A car's traction battery lies under the rear seat, and the seat cushion rests on its cover. x and y start at the middle of the pack, heights at the flange of its casting.

- Far side: M6 threads in the flange at y = 146 and x = -203, -49, 70 and 225.
- Near side: a steel skirt, 48 to 55 mm high, with its outer face at y = -136.5 and leaning inward by 3°.
- Cushion: bears on a slope from 65 mm high at y = -110 to 86.5 mm at y = -14. A stiffening plate of 442 x 86 mm, centred at x = 4, y = -64, is joined under it.
- Cables below: 44 mm high at y = -113, up to 63 mm elsewhere.
- Left end: a shield's two 4.7 mm pips, at x = -294, y = -105 and -19.
- Right end: an M6 stud for a lid, at x = 274, y = -33, 48 mm high.
- Cooling air leaves at both ends.
- Height: 94 mm at most.
- 200,000 a year.

The cover has to carry a cushion, bridge cables and let air out at its ends. At 200,000 a year I press it in one piece from 0.91 mm galvanised sheet, which bends well and can be spot-welded to skirt and stiffener.

The cushion's slope is plain and flat, so that the stiffening plate lies against it. Seven welds on top hold the plate. Four stand at y = -98; at y = -114 they would miss its near edge by 8 mm. Three stand farther up the slope, at x = -141, 5 and 115. The last is just left of where the warning label is stuck: at x = -247 it would miss the plate's left end by 30 mm, and nothing would hold the far edge of the right half. Behind the slope the sheet steps up to a crown 93 mm above the flange, well over the 63 mm cables. Under the limit of 94 mm that leaves 1 mm for the pressing's tolerance; a crown at 93.9 mm would leave no room for it. Nothing stiffens the crown from below, so seven grooves at 70 mm pitch cross it. They deepen from nothing at the step to 8.5 mm at the far edge.

The far wall ends in a flange with 7 mm holes, which leave each M6 bolt 0.5 mm all round. On the near side the sheet folds down over the skirt, and tabs give the welds their lap. At the right end it drops to a low deck for the lid's stud. At the left, two 5 mm holes drop over the shield's pips.

The model, in FreeCAD:

```python
"""Upper cover. z = 0 lies 76 mm below the casting's flange, from which the brief counts heights."""

import math
import FreeCAD as App
import Part
from FreeCAD import Vector

COVER_T = 0.91
EASE = 0.42  # share of a pressed ramp over which it rounds off
CLIP_HOLE, STUD_HOLE = 5, 6
SPOT_D, SPOT_DEPTH = 6.5, 0.15  # the electrode's mark
TRAY_TOP = 76
BELLY_HALF = 152
BOLT_LINE = 146
FAR_BOLTS = [(x, BOLT_LINE) for x in (-203, -49, 70, 225)]
COVER_HALF, COVER_FOOT, COVER_LEAN, COVER_EDGE = 300, 136.5, 3, BELLY_HALF + 3
LEDGE_Z, BEAD_Z, STEP_Z, CROWN_Z = 124, 131, 166, 168
DECK_Z = LEDGE_Z + COVER_T
DECK_RAMP, DECK_FROM, LOW_RAMP, LOW_PANEL = 238, 262, (-236, -223), 3
PANEL_NEAR, PANEL_FAR, PANEL_MIDDLE = (-110, 141), (-14, 162.5), -64  # y, z
GROOVES, GROOVE_FLOOR, GROOVE_TOP, GROOVE_DEPTH = [-247 + 70 * k for k in range(7)], 6, 23, 8.5
NEAR_FOLD = [(-COVER_HALF, 131, 80), (LOW_RAMP[0], 131, 80), (LOW_RAMP[1], 135, 80), (-212, 135, 80), (-197, 135, 114), (-187, 129, 114), (-185, 129, 114),
             (-176, 127, 116), (-166, 127, 116), (-157, 131, 114), (-147, 131, 114), (-138, 134, 116), (-127, 134, 116), (-116, 129, 114),
             (-108, 129, 114), (-96, 135, 114), (-45, 135, 80), (-13, 135, 80), (-3, 132, 80), (24, 132, 80), (34, 135, 80), (122, 135, 80), (145, 129, 114),
             (155, 129, 114), (169, 132, 114), (178, 128, 116), (188, 128, 116), (197, 132, 114), (206, 132, 114), (215, 135, 116),
             (225, 135, 116), (234, 132, 115), (DECK_RAMP, 132, 115), (DECK_FROM, DECK_Z + 1, 115), (COVER_HALF, DECK_Z + 1, 115)]
NEAR_TRIM_Y, LIP_RELIEF = -127, [(-204, 109, 5), (-204, 122, 4), (-191, 122, 4), (-191, 100)]
NEAR_TRIM = [(-301, 60), (-301, 108), (-284, 108, 4), (-281, 113, 3), (-232, 113, 3), (-229, 109, 3), *LIP_RELIEF,
             (-109, 100), (-109, 145), (-35, 145), (-35, 89, 5), (54, 89, 5), (54, 145), (85, 145), (85, 89, 4), (102, 89, 4),
             (118, 124, 4), (118, 145), (149, 145), (149, 100), (254, 100), (254, 145), (301, 145), (301, 60)]
SEAT_LIPS = [[(-192, -143), (-184, -148.5, 10), (-116, -148.5, 10), (-108, -143)],
             [(148, -143), (156, -148.5, 10), (232, -148.5, 10), (240, -146, 10), (255, -146)]]  # their edges in plan
POCKETS, POCKET_DEPTH = [(-176, -166), (178, 188)], 4
TAB_BEAD, TAB_BEAD_OUT, WINDOW_CORNER = (-3, 24), 2.5, 4  # the middle tab stands off between its two welds
BOLT_HOLE = 7
ACCESS_HOLE = 14
SPOT_WELDS = [(-290, 113), (-222, 115), (-27, 99), (46, 99), (93, 97)]  # x, z
PANEL_WELDS = [(-208, -98), (-139, -98), (149, -98), (215, -98), (-141, -33), (5, -52), (115, -33)]  # x, y: all over the stiffening plate
COVER_HOLES, COVER_STUD = [(275, -65), (264, 103)], (274, -33)
SHIELD_PIPS = [(-294, -105), (-294, -19)]


def spans(points):
    """The straights and arcs of a closed outline of corners (u, v) or (u, v, radius): control points and weights."""
    corners = []
    for before, here, after in zip([points[-1], *points], points, [*points[1:], points[0]]):
        p = Vector(*here[:2])
        a, b = (Vector(*before[:2]) - p).normalize(), (Vector(*after[:2]) - p).normalize()
        half = a.getAngle(b) / 2
        back = here[2] / math.tan(half) if len(here) > 2 else 0
        corners.append(([p + a * back, p, p + b * back], [1.0, math.sin(half), 1.0], back))
    out = []
    for (arc, weights, back), (following, _, _) in zip(corners, [*corners[1:], corners[0]]):
        out += [(arc, weights)] * bool(back) + [([arc[2], following[0]], [1.0, 1.0])]
    return out


def curve(controls):
    """A straight through two points, or the arc that rounds the middle one of three."""
    if len(controls) == 2:
        return Part.makeLine(*controls)
    a, corner, b = controls
    weight = (b - a).Length / (corner - a).Length / 2
    middle = ((a + b) * 0.5 + corner * weight) * (1 / (1 + weight))
    return Part.Arc(a, middle, b).toShape()


def outline(points, placement=App.Placement()):
    """A face through corners (u, v) or (u, v, radius)."""
    face = Part.Face(Part.Wire([curve(controls) for controls, _ in spans(points)]))
    face.Placement = placement
    return face


def box(u0, u1, v0, v1, radius=0):
    return [(u, v, radius) if radius else (u, v) for u, v in ((u0, v0), (u1, v0), (u1, v1), (u0, v1))]


def beside(path, distance):
    """The path moved to its right, its bends concentric."""
    ways = [(Vector(*b[:2]) - Vector(*a[:2])).normalize() for a, b in zip(path, path[1:])]
    out = []
    for point, a, b in zip(path, [ways[0], *ways], [*ways, ways[-1]]):
        p = Vector(*point[:2]) + Vector(a.y + b.y, -a.x - b.x, 0) * (distance / (1 + a.dot(b)))
        out.append((p.x, p.y, *(r + distance * math.copysign(1, a.cross(b).z) for r in point[2:])))
    return out


def at_y(y):
    return App.Placement(Vector(0, y, 0), App.Rotation(Vector(1, 0, 0), 90))


def at_z(z):
    return App.Placement(Vector(0, 0, z), App.Rotation())


def skin(rows, depth=0):
    """A pressed face through rows (x, path in y and z), depth to the right of the paths. Unlike neighbours run into each other in an S-curve.
    From each row to the next: the control net and weights of every straight and arc."""
    bays = []
    sections = [(x, spans(beside(path, depth))[:-1]) for x, path in rows]
    for (x0, first), (x1, second) in zip(sections, sections[1:]):
        ease, nets = EASE * (x1 - x0), []
        for (a, wa), (b, wb) in zip(first, second):
            ways = [((a[k + 1] - a[k]).normalize() + (b[k + 1] - b[k]).normalize()).normalize() for k in (0, -2)]
            slopes = [math.atan2(way.cross(b[k] - a[k]).z, x1 - x0 - ease) for way, k in zip(ways, (0, -1))]
            lags = [4 / 3 * depth * math.tan(slope / 2) for slope in slopes]  # they keep the sheet's thickness on the slope
            lags[1:1] = [sum(lags) / 2] * (len(a) - 2)
            stations = ((x0, 0, a), (x0 + ease, 1, a), (x1 - ease, 1, b), (x1, 0, b))
            nets.append(([[Vector(x + inner * lag, p.x, p.y) for p, lag in zip(row, lags)] for x, inner, row in stations], [wa, wa, wb, wb]))
        bays.append(nets)
    return bays


def rail(poles):
    """The edge along one side of a patch."""
    if (poles[-1] - poles[0]).cross(Vector(1, 0, 0)).Length < 1e-6:
        return Part.makeLine(poles[0], poles[-1])
    bezier = Part.BezierCurve()
    bezier.setPoles(poles)
    return bezier.toShape()


def patch_face(net, weights):
    """The face of a control net: extruded where it runs straight, plane where it is flat."""
    start = net[0][0]
    run = Vector(net[-1][0].x - start.x, 0, 0)
    if all((q - p - run).Length < 1e-6 for p, q in zip(net[0], net[-1])):
        return curve(net[0]).extrude(run)
    if len(net[0]) == 2:
        normal = (net[-1][0] - start).cross(net[0][1] - start).normalize()
        if all(abs((p - start).dot(normal)) < 1e-6 for row in net for p in row):
            sides = [rail([row[k] for row in net]) for k in (0, -1)]
            return Part.Face(Part.Wire([curve(net[0]), sides[1], curve(net[-1]), sides[0]]))
    surface = Part.BezierSurface()
    surface.increase(len(net) - 1, len(net[0]) - 1)
    for i, (row, row_weights) in enumerate(zip(net, weights), 1):
        for j, (p, weight) in enumerate(zip(row, row_weights), 1):
            surface.setPole(i, j, p, weight)
    return surface.toShape()


def between(zones):
    """The solid between pairs of pressed faces that lie side by side."""
    patches, ends = [], {0: [], -1: []}
    for top, under in zones:
        rings = [[*upper, *lower] for upper, lower in zip(top, under)]
        for k in ends:
            if top is zones[k][0]:
                for ring, upper, lower in zip(rings, top, under):
                    ring.append(([[a[k], b[k]] for a, b in zip(upper[k][0], lower[k][0])], [[1.0, 1.0]] * 4))
        for k in ends:
            ends[k] += [curve(net[k]) for net, _ in rings[k]]
        patches += [patch for ring in rings for patch in ring]
    faces = [Part.Face(Part.Wire(Part.sortEdges(edges)[0])) for edges in ends.values()]
    faces += [patch_face(net, weights) for net, weights in patches]
    shell = Part.makeCompound(faces)
    shell.sewShape()
    solid = Part.Solid(shell)
    if not solid.isValid():
        solid.fix(1e-7, 1e-7, 1e-4)
    return solid


def pressing(thickness, *zones):
    return between([(skin(rows), skin(rows, thickness)) for rows in zones])


def skirt_y(z):
    """The outside of the skirt's leaning wall."""
    return -COVER_FOOT + (z - TRAY_TOP) * math.tan(math.radians(COVER_LEAN))


def apron_y(z):
    return skirt_y(z) - COVER_T / math.cos(math.radians(COVER_LEAN))


def panel_z(x, y):
    """On the cover's sloping panel."""
    slope = (PANEL_FAR[1] - PANEL_NEAR[1]) / (PANEL_FAR[0] - PANEL_NEAR[0])
    return PANEL_NEAR[1] + slope * (y - PANEL_NEAR[0]) - LOW_PANEL * (x <= LOW_RAMP[0])


def panel_point(x, y):
    return y, DECK_Z if x >= DECK_FROM else panel_z(x, y)


def near_path(x, fold, lip):
    """The near half of the cover's top face, before trimming: seat lip, apron, fold and panel."""
    out = TAB_BEAD_OUT * (TAB_BEAD[0] <= x <= TAB_BEAD[1])
    near, corner, hem = panel_point(x, PANEL_NEAR[0] - 10 * (x <= LOW_RAMP[0])), (apron_y(fold) - out, fold), apron_y(lip) - out
    crown = -POCKET_DEPTH if any(a <= x <= b for a, b in POCKETS) else 0.3
    knee = (0.4 * corner[0] + 0.6 * near[0], 0.4 * fold + 0.6 * near[1] + crown)
    return [(hem - 15.5, lip - 11), (hem - 8, lip, 5), (apron_y(lip + 1) - out, lip + 1, 2.5),
            (*corner, 5), (*knee, 8), (*near, 12), panel_point(x, PANEL_MIDDLE)]


def far_path(x):
    """Its far half: panel, step, grooved crown, far wall and flange."""
    low = LOW_PANEL * (x <= LOW_RAMP[0])
    groove = GROOVE_DEPTH * (x == LOW_RAMP[0] or any(abs(x - g) <= GROOVE_FLOOR for g in GROOVES))
    top = [(PANEL_FAR[0], PANEL_FAR[1] - low, 4), (-9, STEP_Z - low / 2, 4), (55, CROWN_Z + 1 - groove * 0.6, 150)]
    if x >= DECK_FROM:
        top = [(6, DECK_Z, 6), (30, 150, 6), (75, CROWN_Z, 40)]
    return [panel_point(x, PANEL_MIDDLE), *top, (133, CROWN_Z - groove, 10), (COVER_FOOT, TRAY_TOP + COVER_T, 2.5), (COVER_EDGE + 2, TRAY_TOP + COVER_T)]


def cover_zones():
    grooves = [g + half for g in GROOVES for half in (-GROOVE_TOP, -GROOVE_FLOOR, GROOVE_FLOOR, GROOVE_TOP)]
    grooves[2:4] = LOW_RAMP  # the first groove runs out with the low panel
    return [(x, near_path(x, fold, lip)) for x, fold, lip in NEAR_FOLD], [(x, far_path(x)) for x in (-COVER_HALF, *grooves, DECK_RAMP, DECK_FROM, COVER_HALF)]


def top_at(shape, x, y):
    """The highest point of the shape at x, y and the normal there."""
    line = Part.makeLine(Vector(x, y, CROWN_Z), Vector(x, y, TRAY_TOP))
    point = max((v.Point for v in line.common(shape).Vertexes), key=lambda p: p.z)
    vertex = Part.Vertex(point)
    face = min(shape.Faces, key=lambda f: f.distToShape(vertex)[0])
    return point, face.normalAt(*face.Surface.parameter(point))


sheet = pressing(COVER_T, *cover_zones())
tops = [top_at(sheet, *weld) for weld in PANEL_WELDS]

trim = outline(NEAR_TRIM, at_y(NEAR_TRIM_Y)).extrude(Vector(0, -40, 0))
for before, here, after in zip(NEAR_TRIM, NEAR_TRIM[1:], NEAR_TRIM[2:-2]):  # the cut-outs have round corners in plan
    if here[1] > BEAD_Z:
        reach = math.copysign(WINDOW_CORNER + 1, before[0] + after[0] - 2 * here[0])
        x, y, past = here[0], NEAR_TRIM_Y, NEAR_TRIM_Y - WINDOW_CORNER - 1
        corner = outline([(x, past), (x, y, WINDOW_CORNER), (x + reach, y), (x - reach, y + 1)], at_z(LEDGE_Z))
        trim = trim.cut(corner.extrude(Vector(0, 0, CROWN_Z - LEDGE_Z)))
scrap = [trim]
for lip in SEAT_LIPS:
    scrap.append(outline([*lip, (lip[-1][0], -160), (lip[0][0], -160)], at_z(95)).extrude(Vector(0, 0, 25)))
scrap.append(outline(box(DECK_FROM - 3, 310, -140, -80, 3), at_z(100)).extrude(Vector(0, 0, 40)))
scrap.append(outline(box(290, 310, 88, 170, 3), at_z(60)).extrude(Vector(0, 0, 120)))
for places, diameter in ((COVER_HOLES, ACCESS_HOLE), ([COVER_STUD], STUD_HOLE), (SHIELD_PIPS, CLIP_HOLE), (FAR_BOLTS, BOLT_HOLE)):
    scrap += [Part.makeCylinder(diameter / 2, 110, Vector(x, y, 70)) for x, y in places]
walls = [(Vector(x, apron_y(z), z), Vector(0, -1, math.tan(math.radians(COVER_LEAN))).normalize()) for x, z in SPOT_WELDS]
for point, normal in walls + tops:
    scrap.append(Part.makeCylinder(SPOT_D / 2, 2 * SPOT_DEPTH, point - normal * SPOT_DEPTH, normal))

cover = sheet.cut(scrap).removeSplitter()

result = cover
Part.show(result)
```
